This plate closes the right side of the 230 V compartment on a portable magnetic drill and carries its controls, which snap in from the front and are pressed with gloved fingers, outdoors, among dust and coolant. It lies in a recess of the earthed aluminium frame, 94 x 132 mm with 12 mm corners and a 1.8 mm radius round the floor, over a window that leaves a flat seat about 4 mm wide, with M3 threads at (±38, ±57) mm from the middle. The start/stop switch needs an opening of 32 x 45 mm under a rim of 38 x 50, each of two rockers 22 x 28.5 under 25 x 31, and two lamps 12 x 5 and a 6 mm hole; the start switch's catches suit a 1.5 mm panel, any metal here must be earthed, and 2,000 are made a year.

Five openings in a flat plate, 2,000 times a year, suit laser cutting, which needs no die. I take aluminium 5052, 1.5 mm thick because the start switch's catches ask for it. Being metal, the plate has to be earthed: it is painted, but the seats of its four screws stay bare, so they connect it to the frame.

At 90 x 128 mm it keeps 2 mm from the recess's walls and so clears the 1.8 mm radius at their foot; a plate 1 mm larger on each side would ride up on it. The corners have a 10 mm radius, to follow the recess.

The two rockers stand side by side at the bottom, with 15 mm of metal between their openings and 12 mm between their rims, so a gloved finger meets one at a time. The start/stop switch sits above them. The strip of about 20 mm between the openings takes the round lamp, and the flat lamp stands beside the start switch.

The model, in CadQuery:

```python
"""Switch panel."""

import cadquery as cq

SIDES = (1, -1)
CLEAR = {3: 3.4, 4: 4.5, 5: 5.5, 6: 6.6, 8: 9}  # ISO 273 medium
PANEL_W = 90
PANEL_H = 128
PANEL_R = 10
PANEL_T = 1.5
PANEL_SCREWS = [(a * (PANEL_W / 2 - 7), b * (PANEL_H / 2 - 7)) for a in SIDES for b in SIDES]
START_AT, MAGNET_SWITCH_AT, REVERSE_AT = (17, 22), (14, -35.5), (-23, -35.5)
LAMP_AT, GRIP_LAMP_AT = (-4, -13), (-15, 26)
START_CUT, ROCKER_CUT, GRIP_LAMP_CUT = (32, 45), (22, 28.5), (12, 5)
PANEL_CUTS = ((START_AT, START_CUT), (MAGNET_SWITCH_AT, ROCKER_CUT), (REVERSE_AT, ROCKER_CUT), (GRIP_LAMP_AT, GRIP_LAMP_CUT))
LAMP_HOLE = 6


def panel_blank(thickness):
    return (
        cq.Workplane("XY")
        .rect(PANEL_W, PANEL_H)
        .extrude(thickness)
        .edges("|Z")
        .fillet(PANEL_R)
        .cut(cq.Workplane("XY").pushPoints(PANEL_SCREWS).circle(CLEAR[3] / 2).extrude(thickness))
    )


panel = panel_blank(PANEL_T)
for at, size in PANEL_CUTS:
    panel = panel.cut(cq.Workplane("XY").center(*at).rect(*size).extrude(PANEL_T))
panel = panel.cut(cq.Workplane("XY").center(*LAMP_AT).circle(LAMP_HOLE / 2).extrude(PANEL_T))

result = panel
```
